A satellite and cellular antenna looks out through a window in a robot's plastic roof. Please design the lid for that window. Datum: the roof's top surface at the window's middle, y forward, z up.

The window is 54 x 26 mm with R6 corners, in a wall 4 mm thick. The wall's inside is not shaped by the mould, so it can thin to 3 mm. The roof is level up to 2 mm behind the middle, then falls forward on a 210 mm radius. A styling groove crosses 26 mm ahead of the middle.

The antenna bears under the roof and is held by the same two screws as the lid: 2.2 mm tapping screws from below at (±21, -7), their heads' seats at z -9 and their tips at z 0.5. Round them it has cups of 5.6 mm, open at z -4 and 3 mm deep. Radio must pass, rain must run off, and no screw may show outside. 60 a year.

Radio rules out metal, and the underside must follow a roof that turns from flat to curved, so I have the lid sintered in PA12 and painted.

The plate is 62 x 34 mm with R8 corners and laps the window by 4 mm all round, enough for a bead of sealant. Its front edge ends 8 mm short of the groove. It is 1.3 to 1.5 mm thick. The top slopes down ahead of the middle as the roof does, so water runs off forward.

A spigot of 53.4 x 25.4 mm places it in the window with 0.3 to spare. It ends at z -3, inside the 4 mm wall and just level with the inside of a 3 mm one, so it cannot hold the antenna off the roof.

Two 5 mm bosses go down to z -6, into the antenna's cups but 1 mm short of their floors. The screws therefore clamp the roof between lid and antenna. With a 3 mm wall that 1 mm is used up, and only the sealant under the plate keeps the cups' floors off the bosses. Their 1.7 mm holes stay blind, with 0.8 mm of plate above. They end at z 0.6, only 0.1 mm past the tips of screws whose heads lie straight on the antenna. A screw may be 0.8 mm over length, and a 3 mm wall lifts antenna and screws by 1 mm more, so such a tip could come to z 2.3 and break out through the top. I therefore put a plastic spacer 2 mm thick under each screw's head. The tip then reaches z 0.3 at worst, and with a 4 mm wall 4.5 mm of screw still sits in the boss.

CAD program (CadQuery, mm):

```python
"""Antenna cover."""

import math
import cadquery as cq

SHELL_L = 608
BROW_R = 210
SPIGOT_L = 3
FRONT_Y = SHELL_L / 2
PATCH_Y, PATCH_W, PATCH_L = 96, 62, 34  # antenna cover on the roof
PATCH_HOLE, PATCH_SCREWS = (54, 26, 6), [(-21, -7), (21, -7)]
PATCH_BOSS_D, PATCH_BOSS_L = 5, 6  # the cover's bosses reach into cups of the antenna's flange


def pad(z, size, height):
    """Extrudes a rounded rectangle (width, height, radius) from a level."""
    width, length, radius = size
    return (
        cq.Workplane("XY", origin=(0, 0, z))
        .rect(width, length)
        .extrude(height)
        .edges("|Z")
        .fillet(radius)
    )


def grown(size, by):
    return size[0] + 2 * by, size[1] + 2 * by, size[2] + by


def make_antenna_cover():
    """On the roof, at the middle of its window."""
    fall = lambda y: math.sqrt(BROW_R ** 2 - max(y + PATCH_Y - FRONT_Y + BROW_R, 0) ** 2) - BROW_R
    steps = [PATCH_L * k / 4 - PATCH_L / 2 for k in range(5)]
    cover = (
        cq.Workplane("YZ", origin=(-PATCH_W, 0, 0))
        .polyline([(y, fall(y)) for y in steps] + [(PATCH_L / 2, 0.6), (0, 1.4), (-PATCH_L / 2, 1.4)])
        .close()
        .extrude(2 * PATCH_W)
        .intersect(pad(-5, (PATCH_W, PATCH_L, 8), 10))
        .union(pad(0.3, grown(PATCH_HOLE, -0.3), -SPIGOT_L - 0.3))
    )
    bosses = cq.Workplane("XY").pushPoints(PATCH_SCREWS).circle(PATCH_BOSS_D / 2).extrude(-PATCH_BOSS_L)
    holes = (
        cq.Workplane("XY", origin=(0, 0, 0.6))
        .pushPoints(PATCH_SCREWS)
        .circle(1.7 / 2)
        .extrude(-PATCH_BOSS_L - 1)
    )  # blind; a 2 mm spacer under each screw's head keeps its tip off the hole's end
    return cover.union(bosses).cut(holes)


result = make_antenna_cover()
```
